A stacker's fork carriage hangs in its mast on four rollers, two on each side, and this part joins one pair to the carriage plate. Measured back from the fork face and up from the floor with the forks lowered, the roller pins sit at 95 back, 115 and 430 up; each has a 25 mm spigot. Each roller pushes fore or aft with 15 kN, centred 22 mm outside the pins' seat, and the mast's flange passes 3 mm outside that seat. The carriage plate's back is at 25, but a reinforcement brings it to 40 below a height of 170. On the inner side a chain bracket, 20 thick, pulls up with 7.5 kN at a height of 200. A mast tie crosses at 145 back. Below lies the truck's leg, its top at 78; at full lift another mast tie lies overhead, its underside at 468 on the lowered forks' scale. Indoors, 200 a year.

Because the rollers sit beside the plate, each bends it as well as pushing it. From the plate's middle the lever is 22 + 10 = 32 mm, so 15 kN gives 480 N m. Over about 100 mm of height, 20 mm of thickness carries that at 72 MPa. At 12 mm it would be about 175, too much next to a weld that is loaded at every lift.

I cut it from S355 by laser with both holes at 23 mm, then bore them to 25 mm in one clamping, since their positions set how square the forks stand. A reamer would only follow the laser's holes. The pins' spigots are welded in.

The front edge steps from 25 to 40 mm at a height of 170, so it meets both the carriage plate and its reinforcement. The back edge is at 131, which leaves 23.5 mm of metal behind each hole and 14 mm to the mast tie. The plate reaches from 86 to 465 mm, which leaves 8 mm over the leg and 3 mm under the upper tie at full lift, and its rear corners are rounded to 30.

CAD program (build123d, mm):

```python
"""Roller plate, lying flat: x is 0 at the fork face and negative behind it, y is the height above the floor, z the thickness."""

import math
from functools import cache
from build123d import *

MAST_Y = -95
PIN_SEAT = 25
FORK_ROLLER_Z = (115, 430)
FORK_TOP = 86
DOUBLER_T = 15
DOUBLER_TOP = 170
BACK_T = 25
SIDE_T = 20


def sin(degrees):
    return math.sin(math.radians(degrees))


def tan(degrees):
    return math.tan(math.radians(degrees))


def holes(d, spots):
    """Holes right through, along z."""
    with Locations(*spots):
        Hole(d / 2, 3000)


def outline(*corners, mode=Mode.ADD):
    """Adds a polygon to the sketch; a corner's third number rounds it."""
    points, ends, edges = [Vector(c[0], c[1]) for c in corners], [], []
    for k, corner in enumerate(corners):
        here = points[k]
        back, on = (points[k - 1] - here).normalized(), (points[(k + 1) % len(points)] - here).normalized()
        r, half = corner[2] if len(corner) > 2 else 0, back.get_angle(on) / 2
        ends.append((here + back * (r / tan(half)), here + on * (r / tan(half))))
        if r:
            edges.append(Edge.make_three_point_arc(ends[k][0], here + (back + on).normalized() * (r / sin(half) - r), ends[k][1]))
    edges += [Edge.make_line(ends[k - 1][1], ends[k][0]) for k in range(len(ends)) if (ends[k - 1][1] - ends[k][0]).length > 1e-6]
    face = Face(Wire(edges))
    add(face if face.normal_at().Z > 0 else -face, mode=mode)


ROOT_T = BACK_T + DOUBLER_T


@cache
def make_roller_plate():
    low, high = FORK_TOP, FORK_ROLLER_Z[1] + 35
    with BuildPart() as plate:
        with BuildSketch():
            outline((-ROOT_T, low), (-ROOT_T, DOUBLER_TOP), (-BACK_T, DOUBLER_TOP), (-BACK_T, high), (MAST_Y - 36, high, 30), (MAST_Y - 36, low, 30))
        extrude(amount=SIDE_T)
        holes(PIN_SEAT, [(MAST_Y, z) for z in FORK_ROLLER_Z])
    return plate.part


result = make_roller_plate()
```
